We need the body of a soft finger that curls round a jellyfish when filled with water at 0.414 bar. Datum: its root, on the inner face.

A fibre sheet 0.15 mm thick covers the inner face and cannot stretch. A silicone film, 0.35 mm thick with a modulus of 0.37 MPa, will be cured onto the outer face as the roof of the water space. A clamp covers the finger from 1 to 21 mm. Its groove is 10 mm wide and, over the first 6 mm, 2.3 mm deep; there it should squeeze the edges by about 0.5 mm. Further down it rises off the finger. Over the middle 5.5 mm it stands clear throughout. Water comes through a 1.5 mm tube with a 0.75 mm bore, pushed in at the root and sealed with adhesive, which must not reach the tube's end.

Bent by 110°, the finger must still hold 1.3 N mm. It needs at least 84 mm free below the clamp. At rest its tip must stand 36 mm or more outward. Total length 150 mm at most. All 60 a year are alike.

The film can only be cured onto its own kind, so the body is Shore 20A silicone too, poured in one simple mould whose lid presses the fibre sheet into it.

It is 138 mm long, 8.5 mm wide and 2.3 mm thick; with both layers that makes 2.8 mm, which gives the clamp its 0.5 mm. The channel is 4.2 mm wide and 0.5 mm deep, open to the outer face so that it demoulds, and ends 3 mm before the tip. Walls of 2.15 mm beside it take the film.

The water gives 2.5 N mm. The film's pull takes 0.67 and the bent body 0.32, which leaves 1.5.

A moulded bend of 38° over 44 mm sets the tip 59 mm outward with no pressure.

At the root, a 4 mm well holds the adhesive. A snug 6 mm throat follows, then a step that stops the tube and leaves its bore open to the channel.

CAD program (CadQuery, mm):

```python
"""Finger. Shore 20A silicone, cast on its fibre sheet. The channel is open to the outer face and ends blind before the tip.

The origin is on the fibre sheet's inner face, 11 mm below the root: x points outward, z up to the root.
"""

from math import radians
import cadquery as cq

TUBE_D = 1.5
FINGER_L, FINGER_W = 138, 8.5
FIBRE_T = 0.15
BODY_T, MEMBRANE_T = 2.3, 0.35
FINGER_T = FIBRE_T + BODY_T + MEMBRANE_T
CHANNEL_W, CHANNEL_H = 4.2, 0.5
TIP_L = 3  # the solid end, where the channel stops
BOND_X = FIBRE_T + BODY_T  # the face that the membrane is cured to
FLOOR_X = BOND_X - CHANNEL_H
ROOT_Z = 11  # the finger's root, above the origin, which is level with the middle of the clamp
WELL_L, WELL_H, THROAT_L, POOL_L, POOL_H = 4, 1.8, 6, 3, 1.3
TUBE_IN_ROOT = WELL_L + THROAT_L
CLAMP_SIZE = 20
SPLAY, SPLAY_L = 38, 44
SPLAY_FROM = ROOT_Z + CLAMP_SIZE / 2
SPLAY_R = SPLAY_L / radians(SPLAY)


def station(s):
    """A place on the fibre sheet's inner face, at s from the root: x outward, z toward the root."""
    before = min(s, SPLAY_FROM)
    run = min(s - before, SPLAY_L)
    return (
        cq.Location((SPLAY_R, 0, ROOT_Z - before))
        * cq.Location((0, 0, 0), (0, 1, 0), -SPLAY * run / SPLAY_L)
        * cq.Location((-SPLAY_R, 0, before + run - s))
    )


def point(place, x=0):
    """The (x, z) of a point at height x above a place on the inner face."""
    px, _, pz = (place * cq.Location((x, 0, 0))).toTuple()[0]
    return px, pz


def strip(width, inner, outer, start=0, end=FINGER_L):
    """A layer that follows the ribbon between two heights above its inner face."""
    # Under the clamp, through the splay, and on toward the tip
    places = [station(s) for s in (start, SPLAY_FROM, SPLAY_FROM + SPLAY_L / 2, SPLAY_FROM + SPLAY_L, end)]
    i = [point(place, inner) for place in places]
    o = [point(place, outer) for place in places]
    return (
        cq.Workplane("XZ")
        .moveTo(*i[0])
        .lineTo(*i[1])
        .threePointArc(i[2], i[3])
        .lineTo(*i[4])
        .lineTo(*o[4])
        .lineTo(*o[3])
        .threePointArc(o[2], o[1])
        .lineTo(*o[0])
        .close()
        .extrude(width / 2, both=True)
    )


channel_end, from_face = FINGER_L - TIP_L - CHANNEL_W / 2, (False, True, False)
channel_tip = cq.Workplane("YZ", origin=(FLOOR_X, 0, 0)).circle(CHANNEL_W / 2).extrude(FINGER_T)
body = (
    strip(FINGER_W, FIBRE_T, BOND_X)
    .cut(strip(CHANNEL_W, FLOOR_X, FINGER_T, TUBE_IN_ROOT, channel_end))
    .cut(channel_tip.val().moved(station(channel_end)))
)

# Well, throat and pool
well = cq.Workplane(origin=(BOND_X - WELL_H, 0, ROOT_Z - WELL_L)).box(WELL_H, CHANNEL_W, WELL_L, centered=from_face)
throat = cq.Workplane(origin=(BOND_X, 0, ROOT_Z)).slot2D(WELL_H + TUBE_D, TUBE_D).extrude(-TUBE_IN_ROOT)
pool = cq.Workplane(origin=(BOND_X - POOL_H, 0, ROOT_Z - TUBE_IN_ROOT - POOL_L)).box(
    POOL_H, CHANNEL_W, POOL_L, centered=from_face
)

result = body.cut(well).cut(throat).cut(pool)
```
